This is the face of a pallet shuttle at the end away from the aisle, 300 a year. Positions: (x from middle, z from belly).

The body is 1,000 wide and 160 high. Below z 35 it must stay within x ±415, clear of the rails. Top covers and side skirts begin 45.5 behind the face and must be met flush; the frame's end wall is 48 behind. Four posts hold the panel from inside at (±365, 20) and (±365, 132), and no screw may show.

It takes four buttons with 19 mm threads at (±73, 41) and (±73, 92), and two lamps with 8 mm threads at (±479, 137). Two panes, 3 thick, lie behind a separate control plate: 36 x 36 at (0, 90) and 57 x 18 at (0, 33). A sensor needs an opening of 15 x 25 at (68, 133). Expect knocks from forklifts and pallets, and hands on every edge.

The panel has to close the face and run into the covers, so I fold it from one 3 mm S235 sheet. Its top and both sides turn back by 45 mm, which leaves a 0.5 mm seam and stiffens the face against knocks.

The upright corners are rounded to 15 mm outside. The top fold is tighter, 6 mm outside, and small reliefs separate it from the corners so that the folds don't tear each other.

Below z = 35 the face narrows to 830 mm for the rails, with 6 mm radii in the steps.

Sheet and panes are both 3 mm thick, so the panes lie within the sheet behind the control plate. Their openings are 1 mm larger than the panes. Buttons get 19.2 mm holes and lamps 8.2 mm. The posts are welded on behind, so they need no holes.

Laser cutting makes the outline and the windows, and the exposed cut edges are brushed. The lamps' holes end only 1.9 mm from the corners' bends, which would pull them out of round, so they are cut to 5 mm and drilled out to 8.2 mm after folding.

The part in CadQuery (millimetres):

```python
"""End panel, seen from outside: x from the middle, y up from the belly (the brief's z). Its outer face is z = 0, and it folds back toward -z."""

import cadquery as cq

WIDTH, HEIGHT = 1000, 160
STEP_W, STEP_H, CORNER_R = 85, 35, 15  # the steps clear the rack's rails
NOSE = 45  # how far the end panels fold over top and sides
SEAM = 0.5
BRUSH = 0.3
SHEET = 3
BUTTON_X, BUTTON_Z, BUTTON_D = 73, (92, 41), 19  # 19 mm panel buttons, thread M19 x 1
BUTTONS = [(s * BUTTON_X, z) for s in (-1, 1) for z in BUTTON_Z]  # power, stop, mode, reset
LASER_WINDOW, LASER_Z = (30, 30), 90
DISPLAY_WINDOW, DISPLAY_Z = (51, 12), 33
PANE_LAP = 3
GAP_WINDOW, GAP_X, GAP_WINDOW_Z = (15, 25), 68, 133
LAMP_X, LAMP_Z = 479, 137
SKIRT_X = WIDTH / 2 - SHEET


def mirrored(half):
    """A whole outline from its right half."""
    return [*half, *[(-x, y) for x, y in reversed(half)]]


def strip(plane, start, end, radius):
    """Section of sheet that runs from start to end and folds back there, with the fold's outer radius."""
    return (
        plane.moveTo(start, 0)
        .lineTo(end - radius, 0)
        .tangentArcPoint((end, -radius), relative=False)
        .lineTo(end, -NOSE)
        .lineTo(end - SHEET, -NOSE)
        .lineTo(end - SHEET, -radius)
        .tangentArcPoint((end - radius, -SHEET), relative=False)
        .lineTo(start, -SHEET)
        .close()
    )


def window(width, height, radius, x, y):
    """Cutter for a rounded window."""
    return cq.Workplane(origin=(x, y, 0)).rect(width, height).extrude(-SHEET).edges("|Z").fillet(radius)


def holes(diameter, points):
    """Cutters for round holes; a tapped one has the thread's size."""
    return cq.Workplane().pushPoints(points).circle(diameter / 2).extrude(-SHEET)


def brush(piece, thickness, leave):
    """Breaks the cut edges on both sides of a piece of sheet, but for the floors of bend reliefs and what it is to leave."""
    narrow = lambda face: 2 * face.Area() < thickness * sum(edge.Length() for edge in face.Edges())  # a cut face is no wider than the sheet is thick
    faces = piece.faces().vals()
    cut = {edge for face in faces if narrow(face) for edge in face.Edges() if not leave(edge) and edge.Length() > SHEET + BRUSH}
    edges = [edge for face in faces if not narrow(face) for edge in face.Edges() if edge in cut]
    return piece.newObject(edges).chamfer(BRUSH)


flat, top, low = WIDTH / 2 - CORNER_R, HEIGHT - 2 * SHEET, WIDTH / 2 - STEP_W
fold = flat - SHEET  # a relief lies between the top fold and each corner

panel = (
    cq.Workplane()
    .polyline(mirrored([(low, 0), (low, STEP_H), (flat, STEP_H), (flat, top - 2), (fold, top - 2), (fold, top)]))
    .close()
    .extrude(-SHEET)
    .edges("|Z")
    .filter(lambda e: abs(abs(e.Center().x) - low) < 1)
    .fillet(6)
    .cut(holes(BUTTON_D + 0.2, BUTTONS))
    .cut(holes(8.2, [(s * LAMP_X, LAMP_Z) for s in (-1, 1)]))
)
for (w, h), z in ((LASER_WINDOW, LASER_Z), (DISPLAY_WINDOW, DISPLAY_Z)):
    panel = panel.cut(window(w + 2 * PANE_LAP + 1, h + 2 * PANE_LAP + 1, 1.5, 0, z))
panel = panel.cut(window(*GAP_WINDOW, 3, GAP_X, GAP_WINDOW_Z))

panel = panel.union(strip(cq.Workplane("YZ"), top - 1, HEIGHT, 2 * SHEET).extrude(fold, both=True))

# the top runs on into the rounded corners
ears = (
    cq.Workplane("XZ", origin=(0, HEIGHT, -CORNER_R - NOSE / 2))
    .rect(2 * (SKIRT_X - SEAM), NOSE + 2 * (CORNER_R - SHEET - SEAM))
    .extrude(SHEET)
    .edges("|Y")
    .fillet(CORNER_R - SHEET - SEAM)
    .intersect(
        cq.Workplane("XZ", origin=(0, HEIGHT, -(NOSE + 2 * SHEET + 2) / 2))
        .rect(WIDTH, NOSE - 2 * SHEET - 2)
        .extrude(SHEET)
    )
)
panel = panel.union(ears)

corner = strip(cq.Workplane("XZ", origin=(0, HEIGHT, 0)), flat - 1, WIDTH / 2, CORNER_R).extrude(HEIGHT - STEP_H)
reliefs = (
    cq.Workplane(origin=(0, top - 2, -SHEET))
    .pushPoints([(s * (flat - SHEET / 2), 0) for s in (-1, 1)])
    .box(SHEET, 2 * SHEET + 2, SHEET, centered=(True, False, False))
)
panel = panel.union(corner).union(corner.mirror("YZ")).cut(reliefs)

panel = brush(panel, SHEET, leave=lambda edge: edge.IsClosed() or abs(edge.Center().y - HEIGHT + SHEET) < BRUSH)  # no hand gets under the top fold

result = panel
```
